- One of three sliding jaws in an air gripper; six per product, 1,800 a year. Heights are from the gripper's foot, radii from its axis.
- Guide: a radial T-slot in hard-anodised aluminium, 14.2 wide from height 30.5 to 36, then 8 wide up to the body's top at 41. The body's radius is 26.
- Drive: a wedge with a T-slot inclined 34 degrees to the axis, throat 3.6 and head 6.6 wide, behind lips 2.0 thick. It spans heights 33.5 to 38.8 with the jaws open, and 27.6 to 32.9 with them closed. It pushes to open with up to 188 N, and pulls to close with up to 169 N, along the axis per jaw.
- Travel 4 inward. When open, the incline meets height 30.5 at radius 12.5.
- A fixed cover, height 39.5 to 41, has its edge at radius 5.25.
- Fingers: seat 8 x 20, two M4 screws 11 apart, 2 mm cross key. They grip with up to 140 N, 20 above the seat.
- No rolling guides; coolant and chips.

Sliding under load on two sides, guide and wedge, calls for a hard skin over a tough core: 16MnCr5, milled from bar, case-hardened with its threads plugged, and ground on the guide faces.

- The stem is 7.95 wide and the flange stops at height 35.95, which leaves 0.05 of play in each direction. The flange, 13.8 wide, is loose sideways, so only the stem guides there.
- Stem and shoulders meet in an inside corner, where a grinding wheel leaves a radius of some 0.2. At the slot's sharp edge that would stand 0.10 high, and there is 0.05 of room. So each of the two corners has a relief groove 0.5 wide and, once ground, 0.3 deep, cut in at 45 degrees before hardening. It takes the first 0.35 of both faces, and the wheel's radius ends within it.
- The inner end is cut at 34 degrees and carries a T-shaped tongue, neck 3 wide and head 6. Closing pulls on it with 169 / sin 34° = 302 N; over about 20 mm² of neck that is 15 MPa on average. With the jaw closed, the wedge holds only the lowest 2.9 of the neck's 6.6 mm, 1.9 off its middle, and the peak is 15 x (1 + 6 x 1.9 / 6.6) = 41 MPa, still little for this steel.
- The top stands at height 44, so fingers clear the body by 3.
- M4 threads are 8 deep, and the cross slot takes the finger's key.
- A groove 1.5 long and 2 high in the inner end passes over the cover's edge, so the jaw can close to radius 4 while the middle stays covered.

CAD program (FreeCAD, mm):

```python
"""Jaw."""

import FreeCAD as App
import Part
from FreeCAD import Vector

PITCH = {2.5: 0.45, 3: 0.5, 4: 0.7, 5: 0.8, 6: 1, 10: 1.5}
EDGE = 0.3
GRIP_H = 41
COVER_T = 1.5
JAW_W = 8
JAW_IN = 8
JAW_OUT = 28
JAW_FOOT = 30.5
JAW_TOP = 44
JAW_PLAY = 0.05
FLANGE_W = 14.2
FLANGE_TOP = 36
FLANGE_PLAY = 0.4
RELIEF_W, RELIEF_DEPTH = 0.5, 0.3  # grooves between stem and shoulders, for the grinding wheel's corner; depth once ground
FINGER_M, FINGER_PITCH, FINGER_THREAD, FINGER_DRILL, FINGER_SLOT, FINGER_SLOT_DEPTH = 4, 11, 8, 9.2, 2, 2  # finger mount of 32 mm three-jaw grippers
JAW_MID = (JAW_IN + JAW_OUT) / 2
NOSE_L, NOSE_GAP = 1.5, 2  # a groove in the jaw's inner end passes over the cover's edge
WEDGE_ANGLE, RAMP_R = 34, 12.5  # to the axis; where the jaw's inclined end meets its foot
NECK_T, TEE_T, NECK_W, TEE_W, TONGUE_R = 2.2, 2, 3, 6, 6
SHOULDER = FLANGE_TOP - JAW_PLAY
RAMP = App.Placement(Vector(RAMP_R, 0, JAW_FOOT), App.Rotation(Vector(0, 1, 0), 90 - WEDGE_ANGLE))  # the jaw's inclined end, z into the jaw


def sink(part, mouth, d, depth, lead=0):
    """A hole down from the mouth, with a chamfered mouth."""
    part = part.cut(Part.makeCylinder(d / 2, depth, mouth - Vector(0, 0, depth)))
    if lead:
        part = part.cut(Part.makeCone(d / 2, d / 2 + lead, lead, mouth - Vector(0, 0, lead)))
    return part


def tapped(part, mouth, m, thread, drill, lead=0):
    """A blind coarse thread and its core hole."""
    part = sink(part, mouth, m - PITCH[m], drill)
    return sink(part, mouth, m, thread, lead)


COVER_Z = GRIP_H - COVER_T
NOSE_Z = COVER_Z + (COVER_T - NOSE_GAP) / 2

foot, span = JAW_FOOT, 2 * JAW_TOP
flange_w = FLANGE_W - FLANGE_PLAY
stem_w = JAW_W - JAW_PLAY
flange = Part.makeBox(JAW_OUT - TONGUE_R, flange_w, SHOULDER - foot, Vector(TONGUE_R, -flange_w / 2, foot))
stem = Part.makeBox(JAW_OUT - JAW_IN, stem_w, JAW_TOP - foot, Vector(JAW_IN, -stem_w / 2, foot))
jaw = flange.fuse(stem).removeSplitter()
jaw = jaw.makeChamfer(EDGE, [e for e in jaw.Edges if e.CenterOfMass.z > JAW_TOP - 0.01])

for side in (-1, 1):  # relief grooves
    groove = Part.makeBox(span, RELIEF_W, 2 * RELIEF_DEPTH, Vector(-span / 2, -RELIEF_W / 2, -RELIEF_DEPTH))
    place = App.Placement(Vector(0, side * stem_w / 2, SHOULDER), App.Rotation(Vector(1, 0, 0), -side * 45))
    jaw = jaw.cut(groove.transformed(place.toMatrix()))

jaw = jaw.cut(Part.makeBox(NOSE_L, JAW_W, NOSE_GAP, Vector(JAW_IN, -JAW_W / 2, NOSE_Z)))

# the inclined T that the wedge holds
below = Part.makeBox(span, span, span, Vector(-span / 2, -span / 2, -NECK_T - TEE_T - span))
jaw = jaw.cut(below.transformed(RAMP.toMatrix()))
for width, depth in ((TEE_W, span), (NECK_W, NECK_T)):
    for y in (-width / 2 - FLANGE_W, width / 2):
        beside = Part.makeBox(span, FLANGE_W, depth, Vector(-span / 2, y, -depth))
        jaw = jaw.cut(beside.transformed(RAMP.toMatrix()))

jaw = jaw.cut(Part.makeBox(FINGER_SLOT, JAW_W, FINGER_SLOT_DEPTH,
                           Vector(JAW_MID - FINGER_SLOT / 2, -JAW_W / 2, JAW_TOP - FINGER_SLOT_DEPTH)))
for x in (JAW_MID - FINGER_PITCH / 2, JAW_MID + FINGER_PITCH / 2):
    jaw = tapped(jaw, Vector(x, 0, JAW_TOP), FINGER_M, FINGER_THREAD, FINGER_DRILL, EDGE)

result = jaw.removeSplitter()
Part.show(result)
```
